Each burner of a gas grill needs a mixer that draws air into a propane jet of 0.85 mm at 37 mbar, about 3 kW. Measured from the valve's face, a nose of 12 mm diameter reaches out 14 mm and the jet's tip 17.5 mm; the burner, a tube of 25 mm with a 1 mm wall, begins at 45 mm. The nose has to locate the mixer and still let it slide off. A sleeve with a 26 mm bore, 16 mm long, slides on the outside to set the air and must be able to close or clear the inlets. The burner end reaches 400 °C, outdoors. Six a grill, 900 a year.

All the bores must line up with the jet, so the mixer is turned from stainless 304 bar, with the whole bore cut in one chucking.

- **Mouth and throat:** 12.5 mm, which slips over the nose with 0.25 mm all round. It overlaps the nose by 9 mm.
- **Air inlets:** one 14 mm cross hole, 13 mm from the mouth, opens two windows beside the jet's tip.
- **Head:** 25.7 mm in diameter and 40 mm long. The sleeve runs on it with 0.3 mm of play, covers the windows fully, or slides clear of them.
- **Diffuser:** from 28 mm on, the bore widens to 21 mm over 36 mm, about 7 degrees a side, to slow the mixture.
- **Burner end:** a 22.8 mm spigot, 24 mm long, enters the tube up to a shoulder for the weld.

The part in CadQuery (millimetres):

```python
"""Venturi. Its mouth is at z = 0, 5 mm out from the valve's face; z runs toward the burner."""

import cadquery as cq

VENTURI_D = 25.7
VENTURI_HEAD = 40
VENTURI_L = 64
THROAT_D = 12.5
THROAT_L = 28
DIFFUSER_D = 21
WINDOW_D = 14
WINDOW_Z = 13
BURNER_D = 25
BURNER_T = 1
VENTURI_SPIGOT = BURNER_D - 2 * BURNER_T - 0.2


def turned(*outline):
    """A round part from its half section, as (radius, z) corners."""
    return cq.Workplane("XZ").polyline(outline).close().revolve(360, (0, 0, 0), (0, 1, 0))


spigot = VENTURI_SPIGOT / 2
# sits on the valve's nose; the jet draws air through its windows
venturi = turned((THROAT_D / 2, 0), (VENTURI_D / 2, 0), (VENTURI_D / 2, VENTURI_HEAD), (spigot, VENTURI_HEAD), (spigot, VENTURI_L),
                 (DIFFUSER_D / 2, VENTURI_L), (THROAT_D / 2, THROAT_L))
windows = cq.Workplane("YZ", origin=(0, 0, WINDOW_Z)).circle(WINDOW_D / 2).extrude(VENTURI_D, both=True)

result = venturi.cut(windows)
```
